The electronics of a bench machine slide out at its rear on this carrier. Datum: middle of its rear edge, top of its floor; x to the right as seen from the machine's front, y toward that front.

- Two fixed guides: side faces 523 mm apart, 20.5 mm of height between support and lip. The supports lie at x = ±228.
- A 557 x 92 mm rear panel is joined at y = 0.
- M4 screws from below: 24 V supply, 150 x 50 pattern about (-130, 140); 12 V supply, 55 apart in x about (-190, 310); computer, 100 x 100 about (75, 67); two drivers, 100 apart in y about (125, 330) and (210, 330).
- Circuit board on six M3 standoffs: x = -110, -25, 60; y = 275, 385.
- M4 earth studs at (-245, 68) and (-215, 390); M4 stop screw at (0, 429.5).
- Units weigh 3 kg, plus wiring.
- Free depth 520 mm. 300 a year.

A wide, shallow carrier with many holes suits one laser-cut blank of 1.5 mm steel DC01, folded on a brake. At 300 a year it needs no tool of its own.

The sides make it 20 mm high overall, which leaves 0.5 mm under the guides' lips, and 521 mm wide, which leaves 1 mm on each side. They also stiffen the floor along its length. A front lip closes the tray at 500 mm. It stops 12 mm short of each side, so the three folds never meet in a corner. The rear stays open for the panel, which is welded on.

Screws for the units, the earth studs and the stop pass through 4.5 mm holes. The board's six holes are 4.2 mm, for standoffs pressed into the floor, so the board can be changed from above. After welding, the tray is powder coated, with the earthing spots masked.

CAD program (FreeCAD, mm):

```python
"""Drawer. The brief's datum lies at (315, 680, 0) here; x runs the same way, but y runs toward the machine's rear."""

import FreeCAD as App
import Part
from FreeCAD import Vector

DOWN = Vector(0, 0, -1)
BOTH = (-1, 1)
CLEAR = {2: 2.4, 2.5: 2.9, 3: 3.4, 4: 4.5, 5: 5.5}
CLINCH = {3: 4.2, 4: 5.4}  # holes for clinch nuts and standoffs
SHEET = 1.5
WIDTH = 630
DEPTH = 680
DRAWER_W = 521
DRAWER_H = 20
DRAWER_Y = 180
DRAWER_OUT = 400
DRAWER_STOP = (WIDTH / 2, DEPTH - 24)  # a fixed screw in the machine's base, below the drawer; the head of the drawer's stop screw meets it when the drawer is 400 out
DRAWER_CATCH = (WIDTH / 2, DRAWER_STOP[1] - DRAWER_OUT - 5.5)
UNITS = {"Supply 24 V": ((215, 115, 30), (150, 50), [(185, 540)]), "Supply 12 V": ((99, 82, 30), (55, 0), [(125, 370)]),
         "Computer": ((180, 130, 45), (100, 100), [(390, 613)]), "Servo driver": ((75, 118, 34), (0, 100), [(440, 350), (525, 350)])}
BOARD_AT = (290, 350)
BOARD_HOLES = (170, 110)
INLET_EARTH = (70, 612)
DRAWER_EARTH = (100, 290)


def channel_block(x0, x1, z0, z1, r):
    """A block as long as the drawer's floor, with both lower long edges rounded."""
    box = Part.makeBox(x1 - x0, DEPTH - DRAWER_Y - 5, z1 - z0, Vector(x0, DRAWER_Y + 5, z0))
    edges = [e for e in box.Edges
             if abs(e.CenterOfMass.z - z0) < 1e-4 and min(abs(e.CenterOfMass.x - x0), abs(e.CenterOfMass.x - x1)) < 1e-4]
    return box.makeFillet(r, edges)


def front_block(x0, x1, y0, z0, z1, r):
    """A block that ends at the floor's front edge, with its lower front edge rounded."""
    box = Part.makeBox(x1 - x0, DRAWER_Y + 5 - y0, z1 - z0, Vector(x0, y0, z0))
    edges = [e for e in box.Edges if abs(e.CenterOfMass.z - z0) < 1e-4 and abs(e.CenterOfMass.y - y0) < 1e-4]
    return box.makeFillet(r, edges)


def grid(w, h, u=0, v=0):
    """The corners of a w x h pattern about (u, v)."""
    return sorted({(u + i * w / 2, v + j * h / 2) for i in BOTH for j in BOTH})


def holes(d, depth, spots):
    return [Part.makeCylinder(d / 2, depth, Vector(x, y, 0), DOWN) for x, y in spots]


def board_holes(x=0, y=0):
    return grid(*BOARD_HOLES, x, y) + grid(0, BOARD_HOLES[1], x, y)


left, right, top = (WIDTH - DRAWER_W) / 2, (WIDTH + DRAWER_W) / 2, DRAWER_H - SHEET

# floor and sides
channel = channel_block(left, right, -SHEET, top, 2 * SHEET).cut(
    channel_block(left + SHEET, right - SHEET, 0, top, SHEET))

# front
front = front_block(left + 12, right - 12, DRAWER_Y, -SHEET, top, 2 * SHEET).cut(
    front_block(left + 12, right - 12, DRAWER_Y + SHEET, 0, top, SHEET))

p = channel.fuse(front).removeSplitter()

units = [s for _, span, places in UNITS.values() for at in places for s in grid(*span, *at)]
p = p.cut(holes(CLEAR[4], SHEET, [INLET_EARTH, DRAWER_EARTH, DRAWER_CATCH] + units)
          + holes(CLINCH[3], SHEET, board_holes(*BOARD_AT)))

result = p
Part.show(result)
```
